The head of a robot nods on one servo and turns on a second one above it. This link carries the upper servo's plate on the lower servo.

Measured from the tilt axis, on the lower servo's front face:
- Lower servo: 46 mm case with four M3 threads on a 38 mm circle, at 45° to the vertical. Its 26 mm output turns and must pass through the link.
- Upper plate: horizontal, underside 79 mm above the axis. Two M3 screws come down through it, 13 mm before and behind the axis.
- Peak servo torque 10 Nm. The head weighs under 1 kg.
- The neck's cover leaves the link 30 mm before and behind the axis at the axis's own height, but only 22 mm from about 20 mm above it, where the cover's corners are round.
- One per robot, 50 a year; dry, indoors.

A flat upright plate does it. The head is light, so the servos' peaks of 10 Nm each are the load. The lower one's bends the plate in its own plane, where a plate is stiff; the upper one's twists it, where it is less so.

I make it 40 mm wide and 5 mm thick. The thickness comes from the top edge, where M3 threads 8 mm deep keep 1 mm of metal on each side. Those two screws see about 0.3 kN each at the lower servo's peak torque, and 0.4 kN each sideways at the upper one's.

A 27 mm hole lets the servo's output turn freely, with 3.4 mm holes round it for the case's screws. For the lower servo's torque the weakest section is across that hole, with 6.5 mm left on each side: 10 000 Nmm / 923 mm³ = 11 MPa. So there is metal to spare above it, and an 18 x 35 mm window takes some out.

The twist is worst beside that window, where two legs of 11 x 5 mm are left, 29 mm apart. If they take it all by bending, one to the left and one to the right, each carries 10 000 Nmm / 29 mm = 345 N, and 345 N x 17.5 mm / 46 mm³ = 131 MPa. 6061-T6 yields at about 275 MPa, so the window can stay.

6061 plate, milled in two set-ups, the end threads drilled after. It is anodised black.

The model, in build123d:

```python
"""Neck link, from the tilt axis: x is up, y runs before and behind the axis, and z = 0 lies on the lower servo's front face."""

import math
from build123d import *

X, Y, Z = Vector(1, 0, 0), Vector(0, 1, 0), Vector(0, 0, 1)
FOOT = (Align.CENTER, Align.CENTER, Align.MIN)
PITCH = {2: 0.4, 2.5: 0.45, 3: 0.5, 4: 0.7, 5: 0.8, 6: 1.0, 8: 1.25, 12: 1.75}
CLEAR = {2.5: 2.9, 3: 3.4, 4: 4.5, 5: 5.5, 6: 6.6, 8: 9.0}
SERVO_PCD = 38
SERVO_BOSS = 26
NECK_T = 6
NECK_TOP = 79
NECK_TOP_SCREW = 13


def both(half):
    return -half, half


def pins(points, way, d, length, mode=Mode.ADD):
    """Cylinders that start at the points and run along way."""
    with Locations(*[Plane(Vector(p), z_dir=way).location for p in points]):
        Cylinder(d / 2, length, align=FOOT, mode=mode)


def holes(points, way, d, depth):
    pins(points, way, d, depth, Mode.SUBTRACT)


def tapped(points, way, m, depth):
    """Blind threads; the tap drill runs three pitches further."""
    holes(points, way, m, depth)
    holes(points, way, round(m - PITCH[m], 2), depth + 3 * PITCH[m])


def circle_of(pcd, n, z=0.0, start=None):
    """A bolt circle; unless start says otherwise it straddles the x axis."""
    first = 180 / n if start is None else start
    return [(pcd / 2 * math.cos(math.radians(first + k * 360 / n)), pcd / 2 * math.sin(math.radians(first + k * 360 / n)), z) for k in range(n)]


def outline(corners, plane=Plane.XY):
    """A face through corners (u, v) or (u, v, radius)."""
    with BuildSketch() as sketch:
        Polygon(*[c[:2] for c in corners], align=None)
        for u, v, r in (c for c in corners if len(c) > 2 and c[2] > 0):
            fillet(sketch.vertices().sort_by_distance((u, v, 0))[0], r)
    face = sketch.sketch.face()
    return plane * (face if face.normal_at().Z > 0 else -face)


def mirrored(half):
    """Corners of one side, continued across the first axis."""
    return [*half, *[(c[0], -c[1], *c[2:]) for c in reversed(half)]]


def across(axis, at):
    """The sketch plane square to an axis: (y, z) on X, (x, z) on Y, (x, y) on Z."""
    return {"X": Plane.YZ.offset(at), "Y": Plane.XZ.offset(-at), "Z": Plane.XY.offset(at)}[axis]


def prism(corners, axis, span, mode=Mode.ADD):
    extrude(outline(corners, across(axis, span[0])), span[1] - span[0], dir={"X": X, "Y": Y, "Z": Z}[axis], mode=mode)


def rounded(u, v, r):
    return [(u[0], v[0], r), (u[1], v[0], r), (u[1], v[1], r), (u[0], v[1], r)]


def window(u, v, r, span):
    prism(rounded(u, v, r), "Z", span, Mode.SUBTRACT)


def servo_mount(x, y, t):
    holes([(x, y, 0)], Z, SERVO_BOSS + 1, t)
    holes([(x + u, y + v, 0) for u, v, _ in circle_of(SERVO_PCD, 4)], Z, CLEAR[3], t)


with BuildPart() as p:
    prism(mirrored([(-20, 20, 10), (NECK_TOP, 20)]), "Z", (0, NECK_T - 1))
    servo_mount(0, 0, NECK_T - 1)
    window((26, NECK_TOP - 18), both(9), 8, (0, NECK_T - 1))
    tapped([(NECK_TOP, y, (NECK_T - 1) / 2) for y in both(NECK_TOP_SCREW)], -X, 3, 8)

result = p.part
```
